Welding spatter ruins the protective window under a laser lens, so users change it often. Design the drawer that carries it, one per head, 300 a year.

The drawer slides sideways into a 44 mm square block. Zero is where its axis crosses the vertical beam. The 24 mm bore opens at the block's face, 22 mm out, and ends 15 mm past the beam. On that face a 3 mm dowel stands out 3 mm, 16 mm above the axis, and an M3 thread lies 16 mm below. The head's underside is 20 mm above the axis.

The window is 18 mm across and 2 mm thick. It is held by a bought M20 × 0.75 ring, 3 mm thick, over an O-ring of 1.5 mm cord. The beam with its weave needs 11 mm clear. Gas at 2 bar pushes the window up from below. The drawer must seal in its bore and never go in upside down.

Gas pressure sets how the window is held: 0.2 MPa on 18 mm pushes up with 51 N. The window lies on a shoulder 5 mm below the axis, and the threaded ring screws down on its O-ring from above. A loose or sprung window could lift.

The body is turned from 6061-T6, 23.96 mm across, and ends 1 mm short of the bore's floor. A groove 1.25 mm deep, 17 mm from the beam, takes a second 1.5 mm cord that seals the bore. The cross hole is then milled: 15 mm for the beam, 18 mm for the window and M20 × 0.75 for the ring.

A 44 mm flange, 5 mm thick, stops on the block. It has a 3.04 mm hole above for the dowel and a 3.4 mm hole below for the screw. These alone don't keep the drawer upright: turned over, the dowel enters the larger screw hole, and an M3 screw passes the 3.04 mm hole too. So the flange has a flat on top, 19 mm above the axis, which passes under the head with 1 mm to spare. Turned over, its round edge reaches 22 mm above the axis, 2 mm higher than the head's underside, and the head stops it. If the drawer is put into the block before the block is on the head, the same edge keeps the block from seating. A 22 mm knob gives a grip.

The model, in CadQuery:

```python
"""Window drawer. Zero is where its axis crosses the beam; z runs out along the axis to the knob, and up is -y."""

import cadquery as cq

CLEARANCE = {3: 3.4, 4: 4.5, 5: 5.5, 6: 6.6, 8: 9, 10: 11, 12: 14, 16: 17.5}
SLIP = 0.04

LENS_BLOCK = (44, 52)
SMALL_DOWEL = (3, 8)
DRAWER_D = 24
DRAWER_FLANGE, DRAWER_PIN_R, DRAWER_KNOB = (44, 5), 16, (22, 38)
DRAWER_FLAT = 19  # above the axis; only this side of the flange passes under the head, which is 20 above
WINDOW, WINDOW_SEAT, RETAINER = (18, 2), 5, (20, 0.75, 3)  # its seat below the drawer's axis; the ring that screws it down: thread, pitch, thick
RETAINER_DRILL = 19.3
THIN_GROOVE = (2, 1.25)
DRAWER_SEAL = 17
DRAWER_BOTTOM = -14
DRAWER_EDGE = 0.6
DRAWER_SEAT, SEAL_FLOOR = LENS_BLOCK[0] / 2, DRAWER_D - 2 * THIN_GROOVE[1]
DRAWER_FACE, RETAINER_Z = DRAWER_SEAT + DRAWER_FLANGE[1], WINDOW[1] + THIN_GROOVE[1]

SEAT_DEPTH = DRAWER_D / 2 + WINDOW_SEAT
THREAD_DEPTH = SEAT_DEPTH - RETAINER_Z + 0.8
WINDOW_BORES = [  # (diameter, depth) from the top of the drawer
    (RETAINER[0] + 1, 7),
    (RETAINER[0], THREAD_DEPTH),
    (RETAINER_DRILL, THREAD_DEPTH + 2 * RETAINER[1]),  # the drill goes deeper than tap or reamer
    (WINDOW[0], SEAT_DEPTH),
    (15, DRAWER_D),
]

seal_groove = (
    cq.Workplane("XY", origin=(0, 0, DRAWER_SEAL - THIN_GROOVE[0] / 2))
    .circle(DRAWER_D / 2 + 1)
    .circle(SEAL_FLOOR / 2)
    .extrude(THIN_GROOVE[0])
)
barrel = (
    cq.Workplane("XY", origin=(0, 0, DRAWER_BOTTOM))
    .circle((DRAWER_D - SLIP) / 2)
    .extrude(DRAWER_SEAT - DRAWER_BOTTOM)
    .faces("<Z")
    .edges()
    .chamfer(DRAWER_EDGE)
    .cut(seal_groove)
)
flange = (
    cq.Workplane("XY", origin=(0, 0, DRAWER_SEAT))
    .circle(DRAWER_FLANGE[0] / 2)
    .extrude(DRAWER_FLANGE[1])
    .edges("%CIRCLE")
    .chamfer(DRAWER_EDGE)
)
# the flange's flat
flange = flange.cut(
    cq.Workplane("XY", origin=(0, -DRAWER_FLAT - 5, DRAWER_SEAT))
    .box(DRAWER_FLANGE[0], 10, 4 * DRAWER_FLANGE[1])
)
knob = (
    cq.Workplane("XY", origin=(0, 0, DRAWER_FACE))
    .circle(DRAWER_KNOB[0] / 2)
    .extrude(DRAWER_KNOB[1] - DRAWER_FACE)
    .faces(">Z")
    .edges()
    .chamfer(DRAWER_EDGE)
)
drawer = barrel.union(flange).union(knob)

for d, depth in WINDOW_BORES:
    drawer = drawer.cut(
        cq.Workplane("XZ", origin=(0, -DRAWER_D / 2, 0)).circle(d / 2).extrude(-depth)
    )

for y, d in [(-DRAWER_PIN_R, SMALL_DOWEL[0] + SLIP), (DRAWER_PIN_R, CLEARANCE[3])]:
    drawer = drawer.cut(
        cq.Workplane("XY", origin=(0, y, DRAWER_FACE)).circle(d / 2).extrude(-DRAWER_FLANGE[1])
    )

result = drawer
```
